Cutting oil and fine chips seep through the joints of a panel machine's table, and a hopper slung under the bed must catch them; this part is the half on the far side, welded to its counterpart along the bed's centreline. Taking the middle of the bay at the underside of the sills as datum, it hangs on three M6 screws at x = -580, -180 and 220 mm, y = 1109 mm, where the sill is 76 mm wide; a leg stands at x = -1058, a fork pocket at x = 422, and ties pass 267 mm below. It should hold 30 kg of wet fines and let the oil be drained from outside the bed, and 60 are needed a year.

Oil needs a tight pan, but nothing here needs stiffness beyond what folds give. So it is one laser-cut blank of 1.9 mm DC01, folded into floor, end wall and two slopes, with only the corners welded.

The rim is 1210 mm long, from x = -877 to 333, which keeps it off leg and fork pocket. The slopes lead down to a floor 750 mm long. At 248 mm deep it passes about 19 mm over the ties and holds roughly 0.26 m³, far more than the fines need.

A 55 mm lip at the outer end lies under the sill and takes the three screws. The 30 mm drain sits at y = 980 mm, 100 mm from the end wall, where a hand reaches its plug from outside, through the 80 mm between the tie and the ground.

The part in CadQuery (millimetres):

```python
"""Far front hopper."""

import math
import cadquery as cq

SHEET = 1.9
CLEAR = {3: 3.4, 4: 4.5, 5: 5.5, 6: 6.6, 8: 9, 12: 13.5}


def row(count, pitch, middle=0.0):
    return [middle + (k - (count - 1) / 2) * pitch for k in range(count)]


LEG = 203.2
LEG_PITCH = 2320
LEG_XS = [LEG / 2 + k * LEG_PITCH for k in range(3)]
BAY_XS = [x + LEG_PITCH / 2 for x in LEG_XS[:2]]
TIE_Y = 1109
HOPPER_HALF, HOPPER_DEPTH, HOPPER_LIP, DRAIN_D, DRAIN_Y = 1080, 248, 55, 30, 980
HOPPER_XS = {"front": (385, 710, 1460, 1595), "rear": (2925, 3085, 3825, 3985)}  # top, floor, floor, top
HOPPER_SCREW_XS = row(3, 400, -180)
SEAM_GAP = 0.2
BEND = 2 * SHEET  # outer radius of a bend
S45 = math.sqrt(0.5)

xs = HOPPER_XS["front"]
bay = BAY_XS[0]

a, b, c, d = (x - bay for x in xs)
top, low, end = -SHEET, -HOPPER_DEPTH, HOPPER_HALF


def lean(floor, rim):
    """Angle of a side wall above the floor."""
    return math.atan2(top - low, abs(rim - floor))


def bend_x(floor, rim):
    """Where the flat floor ends and the bend to the side wall begins."""
    return floor - math.copysign(BEND * math.tan(lean(floor, rim) / 2), rim - floor)


def seam_x(floor, rim, z):
    """Edge of the end wall at height z, clear of the side wall."""
    angle = lean(floor, rim)
    reach = (z - low) / math.tan(angle) - (SHEET + SEAM_GAP) / math.sin(angle)
    return floor + math.copysign(reach, (rim - floor) * reach)


def side_wall(floor, rim):
    """Sloping side wall with its bend to the floor."""
    angle, out = lean(floor, rim), math.copysign(1, rim - floor)
    x = bend_x(floor, rim)

    def on_bend(r, turn):
        return x + out * r * math.sin(turn), low + BEND - r * math.cos(turn)

    bend = (
        cq.Workplane("XZ")
        .moveTo(*on_bend(BEND, 0))
        .threePointArc(on_bend(BEND, angle / 2), on_bend(BEND, angle))
        .lineTo(*on_bend(SHEET, angle))
        .threePointArc(on_bend(SHEET, angle / 2), on_bend(SHEET, 0))
        .close()
        .extrude(-(end - BEND))
    )
    wall = (
        cq.Workplane("XZ")
        .polyline([
            on_bend(BEND, angle),
            (rim, top),
            (rim - out * SHEET * math.sin(angle), top + SHEET * math.cos(angle)),
            on_bend(SHEET, angle),
        ])
        .close()
        .extrude(-(end - SHEET - SEAM_GAP))
    )
    return bend.union(wall)


# floor, with the bend up to the end wall
left, right = bend_x(b, a), bend_x(c, d)
floor = (
    cq.Workplane("YZ", origin=(left, 0, 0))
    .moveTo(0, low)
    .lineTo(end - BEND, low)
    .threePointArc((end - BEND + BEND * S45, low + BEND - BEND * S45), (end, low + BEND))
    .lineTo(end - SHEET, low + BEND)
    .threePointArc((end - BEND + SHEET * S45, low + BEND - SHEET * S45), (end - BEND, low + SHEET))
    .lineTo(0, low + SHEET)
    .close()
    .extrude(right - left)
)

# end wall
foot, head = low + BEND, top - SHEET
end_wall = (
    cq.Workplane("XZ", origin=(0, end, 0))
    .polyline([
        (seam_x(b, a, foot), foot),
        (seam_x(c, d, foot), foot),
        (seam_x(c, d, head), head),
        (seam_x(b, a, head), head),
    ])
    .close()
    .extrude(SHEET)
)

# lip, with its bend out of the end wall
lip = (
    cq.Workplane("YZ", origin=(a + 20, 0, 0))
    .moveTo(end, head)
    .threePointArc((end + SHEET - SHEET * S45, head + SHEET * S45), (end + SHEET, top))
    .lineTo(end + HOPPER_LIP, top)
    .lineTo(end + HOPPER_LIP, top + SHEET)
    .lineTo(end + SHEET, top + SHEET)
    .threePointArc((end + SHEET - BEND * S45, head + BEND * S45), (end - SHEET, head))
    .close()
    .extrude(d - a - 40)
)

pan = floor.union(end_wall).union(side_wall(b, a)).union(side_wall(c, d)).union(lip)

screws = (
    cq.Workplane("XY")
    .pushPoints([(x, TIE_Y) for x in HOPPER_SCREW_XS])
    .circle(CLEAR[6] / 2)
    .extrude(-SHEET)
)
drain = (
    cq.Workplane("XY", origin=((b + c) / 2, DRAIN_Y, low + SHEET))
    .circle(DRAIN_D / 2)
    .extrude(-SHEET)
)

result = pan.cut(screws).cut(drain)
```
